The stator core of a small outer-rotor motor is a stack of sheets, about 8 mm high. Design the repeated sheet; 22 go into each motor, 66,000 a year. Angles count from +x, about the motor's axis.

- It is centred on a tube of 17.97 mm h7 with a flat 8.45 mm from the axis, on +y, within 0.05 mm.
- 28 magnet poles turn round it on a bore of 40.5 mm, with 1.1 T in a gap of 0.25 mm, at up to 100 Hz.
- It carries 24 coils, the first at 52.5°, each in two layers of 0.3 mm wire, wound by a 1 mm needle after the slots get a coat of 0.2 mm.
- Two pegs of 0.8 mm, on the lead ring at the core's end, enter it 10.2 mm from the axis, at 7.5° and 202.5°.
- The sheets must hold together before coating.

At 66,000 sheets a year a progressive die pays, and at 100 Hz a sheet of 0.35 mm is thin enough. I use M270-35A; 23 sheets, with the end one, make 8.05 mm.

The outside is 40 mm, which gives the gap. The bore is 18 +0.055 mm with a flat at 8.5 mm, so on the smallest tube, 17.952 mm, the worst offset is (18.055 − 17.952)/2 = 0.0515 mm. That misses the limit by 0.0015 mm: before the die is made, the bore's tolerance must come down to +0.05 mm, which gives 0.049 mm.

There is one tooth for each coil. A tooth 1.8 mm wide carries about 2/π × 1.1 × 4.5/1.8 = 1.75 T; M270-35A needs about 10,000 A/m for 1.7 T, so the tooth is already saturating. A thinner one would lose torque, and a wider one would take room from the coils. The slot mouth is 1.6 mm, or 1.2 mm once coated, and passes the needle. The yoke is 2 mm wide.

Six half-sheared pegs, 0.8 mm across and 0.2 mm high, sit on a 20.4 mm circle at the roots of teeth. Each enters the pit of the next sheet, so the stack leaves the die in one piece. Two holes of 0.9 mm take the outside pegs.

The model, in CadQuery:

```python
"""Lamination."""

import math
import cadquery as cq

TEETH = 24
FIRST_TOOTH = 52.5  # angle of the first tooth of phase A
CORE_D = 40
CORE_BORE = 18
CORE_FLAT = 8.5
YOKE_D = 22
TOOTH_W = 1.8
SHOE_ROOT, SHOE_TIP = 19.15, 19.5  # along the tooth, where the shoe's underside begins and ends
SLOT_MOUTH = 1.6  # once coated, it passes a winding needle of 1
SLOT_R = 0.2
SHEET_T = 0.35
INTERLOCKS = 6
INTERLOCK_PCD, INTERLOCK_D, INTERLOCK_H = 20.4, 0.8, 0.2
PEG_HOLE_D = 0.9  # for the lead ring's pegs
PEG_ANGLES = [FIRST_TOOTH + tooth * 360 / TEETH for tooth in (10, 21)]  # uneven, so that the ring fits one way only


def polar(radius, angle):
    return radius * math.cos(math.radians(angle)), radius * math.sin(math.radians(angle))


def slot_outline(past):
    """Corners of the slot that lies on +x, between two teeth; its mouth runs on to x = past."""
    half = math.radians(180 / TEETH)

    def on_flank(along):
        return (
            along * math.cos(half) + TOOTH_W / 2 * math.sin(half),
            along * math.sin(half) - TOOTH_W / 2 * math.cos(half),
        )

    root, shoe = on_flank(math.sqrt(YOKE_D**2 - TOOTH_W**2) / 2), on_flank(SHOE_ROOT)
    tip_x = (SHOE_TIP - SLOT_MOUTH / 2 * math.sin(half)) / math.cos(half)
    side = [root, shoe, (tip_x, SLOT_MOUTH / 2), (past, SLOT_MOUTH / 2)]
    return [(x, -y) for x, y in side] + side[::-1]


def slots():
    """All slots."""
    slot = (
        cq.Workplane("XY")
        .polyline(slot_outline(CORE_D / 2 + 1))
        .close()
        .extrude(SHEET_T)
        .edges("|Z and (not >X)")
        .fillet(SLOT_R)
        .val()
    )
    return (
        cq.Workplane("XY")
        .polarArray(0, FIRST_TOOTH + 180 / TEETH, 360, TEETH)
        .eachpoint(lambda loc: slot.moved(loc))
    )


def peg_places():
    return [polar(INTERLOCK_PCD / 2, angle) for angle in PEG_ANGLES]


def sheet():
    half_flat = math.sqrt((CORE_BORE / 2) ** 2 - CORE_FLAT**2)
    bore = (
        cq.Workplane("XY")
        .moveTo(-half_flat, CORE_FLAT)
        .threePointArc((0, -CORE_BORE / 2), (half_flat, CORE_FLAT))
        .close()
        .extrude(SHEET_T)
    )
    return (
        cq.Workplane("XY")
        .circle(CORE_D / 2)
        .extrude(SHEET_T)
        .cut(bore)
        .cut(slots())
        .pushPoints(peg_places())
        .circle(PEG_HOLE_D / 2)
        .cutBlind(SHEET_T)
    )


# Half-sheared interlocks: each peg sits in the pit of the next sheet
interlocks = cq.Workplane("XY").polarArray(INTERLOCK_PCD / 2, FIRST_TOOTH, 360, INTERLOCKS)
pegs = interlocks.circle(INTERLOCK_D / 2).extrude(SHEET_T + INTERLOCK_H)
pits = (
    cq.Workplane("XY")
    .polarArray(INTERLOCK_PCD / 2, FIRST_TOOTH, 360, INTERLOCKS)
    .circle(INTERLOCK_D / 2)
    .extrude(INTERLOCK_H)
)

result = sheet().union(pegs).cut(pits)
```
